- Closes the top of a robot's body round its neck, and holds a microphone board that listens through it.
- Datum: the neck's axis, on the steel plate under it. The neck is 58 mm across.
- The body's upper edge is 4 mm above the plate, round with a radius of 109 mm and a flattened front. Its centre is 18 mm ahead of the neck's axis.
- The plate has four 4.5 mm holes on 120 × 24 mm, reached from below.
- The board is a ring, 62 mm inside and 104 mm outside, with its upper face 49 mm above the plate. Six microphones lie on an 80 mm circle, and three screw holes on an 84 mm circle. Sound must not leak between microphones.
- The head starts about 86 mm above the plate.
- Guests touch it; no screws may show. Yearly need: 200.

The inside needs thirteen small features in exact places: four legs, three board bosses and six sound tubes. A formed sheet cannot have them, so the cap is moulded in ABS, even at 200 a year. It is small, and all of them point down, so a simple two-plate tool is enough. They have 1 degree of draft.

The wall is about 2.5 mm, and 3.3 mm at the lower rim. The cap starts 1 mm above the body's edge, follows its outline and closes to a top 59 mm above the plate, well under the head. A 59 mm hole leaves the neck 0.5 mm all round.

Each tube leads from a 2.5 mm port to its own microphone and stops 1 mm above the board. A foam gasket in that gap keeps the channels apart. The ports are 9 mm deep, and straight ones would grip their pins. So they have 0.6 degree of draft, as the screw holes have: from 2.5 mm at the top to 2.7 mm at the tube's end.

The legs end 45 mm above the plate, so plain spacers and long screws from below hold the cap, and none shows. This keeps the legs short, 11.5 mm, and easy to mould.

CAD program (CadQuery, mm):

```python
"""Shoulder cap, as it stands in the robot: z = 0 is the floor and the plate's top is at z = 944; the body's centre is at x = y = 0, the neck's axis at y = 18, and the front faces -y."""

import math
import cadquery as cq

SEAM = 1
SKIN_TOP = 948
SHOULDER_R = 109
FRONT_FULL, FRONT_SWEEP = 0.92, 1.2  # the flattened front: its distance and its radius, in parts of the round's radius
CAP_TOP, CAP_R, CAP_KNEE, CAP_BLEND = 1003, 76, (106, 962), 40
NECK_D, NECK_Y = 58, 18
HEAD_PLATE = 2.5
MOULD_DRAFT = 1
PIN_DRAFT = 0.6
MIC_CIRCLE = 80
MIC_SCREW_CIRCLE = 84
MIC_Z = CAP_TOP - 10
CAP_SCREWS = (120, 24)
CAP_SPACER = 45
GASKET_T, GASKET_SQUEEZE = 1.5, 0.5
MAST_TOP = 939
TOP_T = 5
NECK_LOW = MAST_TOP + TOP_T
PILOT = {2.2: 1.7, 2.9: 2.3, 3.5: 2.8}  # for thread-forming screws
SIDES = (1, -1)  # the robot's left is +x


def sin(angle):
    return math.sin(math.radians(angle))


def cos(angle):
    return math.cos(math.radians(angle))


def tan(angle):
    return math.tan(math.radians(angle))


def grid(pitch, x=0, y=0):
    """Four corners of a rectangle."""
    return [(x + i * pitch[0] / 2, y + j * pitch[1] / 2) for i in SIDES for j in SIDES]


def ring(d, count, start=0):
    return [(d / 2 * cos(start + 360 * k / count), d / 2 * sin(start + 360 * k / count)) for k in range(count)]


MICS = ring(MIC_CIRCLE, 6)
MIC_SCREWS = ring(MIC_SCREW_CIRCLE, 3, 90)


def cones(places, r1, r2, start, end):
    """Cones of radius r1 at the height start and r2 at the height end."""
    cone = cq.Solid.makeCone(r1, r2, abs(end - start), cq.Vector(0, 0, start), cq.Vector(0, 0, end - start))
    return cq.Workplane("XY").pushPoints(places).eachpoint(lambda loc: cone.moved(loc), True)


def bosses(places, d, root, tip):
    """Drafted bosses of tip diameter d, from the height root to the height tip."""
    return cones(places, d / 2 + abs(tip - root) * tan(MOULD_DRAFT), d / 2, root, tip)


def cored(places, d, floor, mouth):
    """Drafted holes of mean diameter d, from the height floor to the wider end at the height mouth."""
    more = abs(mouth - floor) / 2 * tan(PIN_DRAFT)
    return cones(places, d / 2 - more, d / 2 + more, floor, mouth)


def plan(r, z, inset=0):
    """The robot's plan at the height z: a round with a flattened front, blended into it."""
    front, blend = (FRONT_SWEEP - FRONT_FULL) * r, r / 2
    near, far = r - blend, FRONT_SWEEP * r - blend
    y = (near ** 2 - far ** 2 + front ** 2) / (2 * front)
    centre, behind = cq.Vector(math.sqrt(near ** 2 - y ** 2), y), cq.Vector(0, front)
    to_side, to_edge = centre.normalized(), (centre - behind).normalized()
    side = centre + to_side * (blend - inset)
    corner = centre + (to_side + to_edge).normalized() * (blend - inset)
    edge = centre + to_edge * (blend - inset)
    return (
        cq.Workplane("XY", origin=(0, 0, z))
        .moveTo(side.x, side.y)
        .threePointArc((0, r - inset), (-side.x, side.y))
        .threePointArc((-corner.x, corner.y), (-edge.x, edge.y))
        .threePointArc((0, inset - FRONT_FULL * r), (edge.x, edge.y))
        .threePointArc((corner.x, corner.y), (side.x, side.y))
        .close()
        .val()
    )


def cap_skin(inset, edge):
    rows = ((SHOULDER_R, SKIN_TOP + SEAM - inset), CAP_KNEE, (CAP_R + 0.6 * inset, CAP_TOP - inset))
    body = cq.Workplane(obj=cq.Solid.makeLoft([plan(r, z, 1.15 * inset) for r, z in rows], True))
    return (
        body.edges()
        .filter(lambda e: abs(e.Center().z - CAP_KNEE[1]) < 1)
        .fillet(CAP_BLEND - inset)
        .faces(">Z")
        .edges()
        .fillet(edge)
    )


def make_shoulder_cap():
    under = CAP_TOP - HEAD_PLATE
    about_neck = lambda places: [(x, y + NECK_Y) for x, y in places]
    cap = cap_skin(0, 2).cut(cap_skin(HEAD_PLATE, 1))
    for places, d, low in ((grid(CAP_SCREWS), 7, NECK_LOW + CAP_SPACER), (MIC_SCREWS, 5, MIC_Z), (MICS, 6, MIC_Z + GASKET_T - GASKET_SQUEEZE)):  # legs, board bosses and sound tubes
        cap = cap.union(bosses(about_neck(places), d, under + 0.5, low))
    neck = (
        cq.Workplane("XY", origin=(0, NECK_Y, SKIN_TOP))
        .circle((NECK_D + SEAM) / 2)
        .extrude(CAP_TOP + 1 - SKIN_TOP)
    )
    return (
        cap.cut(cored(about_neck(grid(CAP_SCREWS)), PILOT[3.5], under, NECK_LOW + CAP_SPACER))
        .cut(cored(about_neck(MIC_SCREWS), PILOT[2.2], under, MIC_Z))
        .cut(cored(about_neck(MICS), 2.6, CAP_TOP + 1, MIC_Z + GASKET_T - GASKET_SQUEEZE))  # six microphone ports, 2.5 at the top and 2.7 at the tube's end
        .cut(neck)
    )


result = make_shoulder_cap()
```
